Sizes in mm: y aft from the rotor centre; z = 0 at the shell's boss faces, positive toward the belly.
- Guides and holds a quadcopter's battery, which slides in from the tail by hand.
- Shell: four bosses at x = ±19.5, y = 2 and 32, piloted for 1.7 screws.
- Battery: 63 × 28 × 15, 62 g, y = −6 to 57. It must be pressed on rails at z = 8.2, without rattle, and may swell by 1.
- A foam pad 4 thick, ahead of the battery, is squeezed to 3.
- Plugs, together 20 × 10.2 × 5.2, lie across the bay behind the battery.
- Door jambs, 33 apart, start at y = 71.9.
- Two 2 mm power wires rise from solder pads at x = 15.5 and 21, y = −15. Pulls must not reach the solder.
- The battery warms in use. 50,000 a year.

The battery needs a spring that also tolerates swelling, so I cut two leaves from the tray's own floor. The floor is 1.6 mm away from a new battery, which covers the 1 mm asked. Runners on the leaves are moulded 0.6 mm into the battery's space. Together they press with over 1 N, against its weight of 0.6 N.

A 1.2 mm detent on the rear leaf keeps the battery from sliding back. Its 45° face lets a firm pull bring it out.

The channel has 1 mm of play a side and flares by 1.6 mm at the mouth, to guide the battery in. The floor runs on to y = 71.6 as a shelf for the plugs, just short of the jambs. Four slots let warm air out.

A comb with 1.7 mm slots grips the 2 mm power wires beside their pads. ABS with 1.2 mm walls suits the leaves, and every slit lies along the mould's draw.

CAD program (CadQuery, mm):

```python
"""Battery tray. The shell's boss faces, z = 0 in the brief, are at z = 58 here; x and y are the brief's."""

import math
import cadquery as cq

DRAFT = 1
TAIL = 76
SMALL_CLEAR = 1.9
LUG_T = 1.3
STOUT_LUG = 2.2
PACK_L = 63
PACK_W = 28
PACK_FRONT = -6
PACK_PLAY = 1
TRAY_FLOOR, PACK_SWELL = 49.6, 1.6  # two leaves hold the pack this far off the floor, against the rails, and give way to a thicker one
PACK_LOW, PACK_BACK = TRAY_FLOOR + PACK_SWELL, PACK_FRONT + PACK_L
CUSHION_FITTED = 3
TRAY_WALL, TRAY_TOP, TRAY_END, TRAY_SCREWS = 1.2, 58, PACK_BACK + 1, [(x, y) for x in (19.5, -19.5) for y in (2, 32)]
FLARE, FLARE_L, SHELF_END = 1.6, 7, 71.6
POWER_WIRE = 2
LEAF_W, SLIT, FRONT_LEAF, REAR_LEAF = 10, 1.2, (26, 5), (38.5, 63)  # root and tip
DETENT_H, RUNNER_T, RUNNER_X = 1.2, 1.5, 3.5
LEAF_PRELOAD = 0.6  # the runners are moulded this far into the pack's room, so that the leaves press it on the rails
BOARD_Y = -38.5
POWER_PADS = [(-21, 23.5), (-15.5, 23.5)]


def slope(degrees):
    return math.tan(math.radians(degrees))


def tray_body(wall):
    """The pack's channel as a solid, flared at its mouth; with a wall, the room in it."""
    half, front = PACK_W / 2 + PACK_PLAY + TRAY_WALL - wall, PACK_FRONT - CUSHION_FITTED - TRAY_WALL + wall
    side = [(half, front), (half, TRAY_END - FLARE_L), (half + FLARE, TRAY_END), (half + FLARE, TAIL)]
    sections = []
    for z in (TRAY_FLOOR - TRAY_WALL + wall, TRAY_TOP + wall):
        out = (z - TRAY_FLOOR) * slope(DRAFT)
        points = [cq.Vector(way * (x + out), y - out * (y == front), z) for way in (1, -1) for x, y in side[::way]]
        sections.append(cq.Wire.makePolygon(points, close=True))
    return cq.Workplane(obj=cq.Solid.makeLoft(sections, True))


def tray_ends():
    """What lies behind the tray's walls, and behind the shelf on which the plugs lie."""
    y, height = TRAY_END - 0.2, 30
    walls = (
        cq.Workplane("YZ", origin=(-30, 0, 0))
        .polyline([(y, TRAY_FLOOR), (y + 30, TRAY_FLOOR), (y + 30, TRAY_FLOOR + height), (y - height * slope(DRAFT), TRAY_FLOOR + height)])
        .close()
        .extrude(60)
    )
    shelf = cq.Workplane("XY").box(60, 30, 30, centered=False).translate((-30, SHELF_END, TRAY_FLOOR - 10))
    return walls, shelf


def power_pads():
    return [(-x, BOARD_Y + y) for x, y in POWER_PADS]


(outer, inner), root, seat = power_pads(), TRAY_FLOOR - 0.3, PACK_LOW + LEAF_PRELOAD
top = cq.Workplane("XY", origin=(0, 0, TRAY_TOP))
floor = cq.Workplane("XY", origin=(0, 0, TRAY_FLOOR))

# ears
ears = (
    top.pushPoints([(0, y) for x, y in TRAY_SCREWS if x > 0])
    .slot2D(2 * TRAY_SCREWS[0][0] + 5.6, 5.6)
    .extrude(-LUG_T)
)

# a comb that grips the pigtail, so that a pull stops short of the solder
comb = (
    top.center((outer[0] + inner[0]) / 2, outer[1] + 5)
    .rect(outer[0] - inner[0] + 6.5, 18)
    .extrude(-STOUT_LUG)
    .edges("|Z")
    .fillet(1)
)
comb = comb.cut(
    top.pushPoints([(x, y - 4) for x, y in (outer, inner)])
    .slot2D(8.4 + 0.85 * POWER_WIRE, 0.85 * POWER_WIRE, 90)
    .extrude(-STOUT_LUG)
)

tray = tray_body(0).union(ears).union(comb).cut(tray_body(TRAY_WALL))
for end in tray_ends():
    tray = tray.cut(end)

for start, tip in (FRONT_LEAF, REAR_LEAF):  # the slits that free the leaves
    w, end = LEAF_W / 2, tip + math.copysign(SLIT, tip - start)
    tray = tray.cut(
        floor.polyline([
            (w, start), (w, tip), (-w, tip), (-w, start),
            (-w - SLIT, start), (-w - SLIT, end), (w + SLIT, end), (w + SLIT, start),
        ])
        .close()
        .extrude(-TRAY_WALL)
    )

# cooling slots
tray = tray.cut(
    floor.center(0, PACK_FRONT + 20)
    .rarray(21, 18, 2, 2)
    .slot2D(14, 4, 90)
    .extrude(-TRAY_WALL)
)

# runners on the leaves
front, back, crest = FRONT_LEAF[1] + 0.1, REAR_LEAF[1] - 0.1, seat + DETENT_H
front_runner = [(front, root), (front + 10, root), (front + 3, seat), (front + 0.2, seat)]
# The rear one has a detent: the pack goes in over 40 degrees, and a pull of about 3 N brings it out over 45
rear_runner = [
    (PACK_BACK - 9, root), (back, root), (back, TRAY_FLOOR), (PACK_BACK + DETENT_H + 0.7, crest), (PACK_BACK + DETENT_H + 0.1, crest),
    (PACK_BACK + 0.1, seat), (PACK_BACK - 3, seat),
]
for x in (RUNNER_X, -RUNNER_X):
    for profile in (front_runner, rear_runner):
        tray = tray.union(
            cq.Workplane("YZ", origin=(x - RUNNER_T / 2, 0, 0)).polyline(profile).close().extrude(RUNNER_T)
        )

tray = tray.cut(top.pushPoints(TRAY_SCREWS).circle(SMALL_CLEAR / 2).extrude(-LUG_T))

result = tray
```
